Six contacts in each fan module carry supply and signals, up to 0.85 A, from a switch's header to a circuit board: 3,000,000 a year. Measured from the plug's front face, a 0.64 mm square pin enters 7.5 mm through a 1.4 mm wall and may lie 0.13 mm off centre. Another contact, for ground, touches its pin at 2.2 mm; this one must touch 1 mm later. The plastic cavity opens at the rear, 11.7 mm back, where it is 2.3 mm wide and 0.65 mm high; it narrows to 2.1 mm in width and 0.43 mm in height at the front. Along its middle runs a square passage for the pin, 1.35 mm at the rear and 1.1 mm at the front. The board's near face is at 19.2 mm; the board is 1.0 mm thick, with 1.0 mm plated holes. The contact must stay put when the pin pushes, and last 200 matings at 60 °C.

A flat fork needs no bending, so each contact is a single blank from 0.38 mm phosphor bronze, plated with gold over nickel for the matings.

The fork's mouth is 1.1 mm wide, more than the 0.9 mm over which the pin can wander. It closes to 0.4 mm, so each tine is spread by 0.12 mm. With a mean tine width of 0.54 mm and a length of 5.7 mm, the force is 3 x 110,000 x 0.0050 x 0.12 / 5.7³ = 1.1 N. The fork's outside tapers from 2.2 to 1.6 mm, which leaves the spread tips about 0.1 mm from the cavity's walls when the pin is centred. But a pin 0.13 mm off centre sideways leaves one tine and spreads the other by 0.25 mm. Pin and tine then need 0.45 + 0.64 = 1.09 mm from the middle, where the wall stands at 1.06 mm, so the tine jams and the need is missed. The fork's tip must narrow from 1.6 to 1.4 mm: the tine then reaches 0.45 + 0.55 = 1.00 mm and its tip stays about 0.05 mm clear. The force on a centred pin falls to about 0.8 N, still enough for gold.

The tip lies 2.7 mm behind the plug's face, and the pin touches at 3.2 mm, as asked. It then slides 4 mm through the grip.

Barbs of 2.38 mm bite into the cavity, and a 2.6 mm stop sets the depth. Behind them, a 1.3 mm stem ends in a shoulder at the board and a pointed 0.6 mm tail that finds its hole.

CAD program (OpenSCAD, mm):

```openscad
// Contact. x = 0 is the board's far face; the plug's front face is at x = -20.2.

$fn = 96;

PLUG_X = -20.2;
PLUG_ROOT = -9.7;
BOX_WALL = 1.2;
PLUG_FACE = 1.4;
STAGGER = 1;
CONTACT_T = 0.38;
CONTACT_W = 2.2;
CONTACT_BARBS = 2.38;
CONTACT_STOP = 2.6;
STEM = 1.3;
TAIL = 0.6;
TAIL_OUT = 0.7;
// the tines taper, and spread clear of the cavity's walls if the pin is centred; for a pin 0.13 off, FORK_TIP must be 1.4
FORK = 6.5;
FORK_TIP = 1.6;
FORK_MOUTH = 1.1;
FORK_GAP = 0.4;
FORK_SLOT = 0.9;
BOARD_T = 1;

rank = 1;

// A pointed tail for the board, a stem, a stop and barbs at the cavity's mouth, and a fork that grips a square pin; rank 0 meets its pin first.
module contact_outline(rank) {
    mouth = PLUG_ROOT + BOX_WALL;
    tip = PLUG_X + PLUG_FACE + 0.3 + rank * STAGGER;
    widths = [
        [TAIL_OUT, TAIL / 2],
        [TAIL_OUT - 0.5, TAIL],
        [-BOARD_T, TAIL],
        [-BOARD_T, STEM],
        [mouth + 1.4, STEM],
        [mouth + 0.8, CONTACT_STOP],
        [mouth, CONTACT_STOP],
        [mouth, CONTACT_W - 0.2],
        [mouth - 0.5, CONTACT_W - 0.2],
        [mouth - 0.5, CONTACT_BARBS],
        [mouth - 1.2, CONTACT_W],
        [tip + FORK, CONTACT_W],
        [tip, FORK_TIP],
        [tip, FORK_MOUTH],
        [tip + 0.8, FORK_GAP],
        [tip + 1.6, FORK_SLOT],
        [tip + FORK, FORK_SLOT]
    ];
    polygon(concat(
        [for (p = widths) [p[0], p[1] / 2]],
        [for (i = [len(widths) - 1 : -1 : 0]) [widths[i][0], -widths[i][1] / 2]]
    ));
}

module contact(rank) {
    rotate([90, 0, 0])
        linear_extrude(height = CONTACT_T, center = true)
            contact_outline(rank);
}

contact(rank);
```
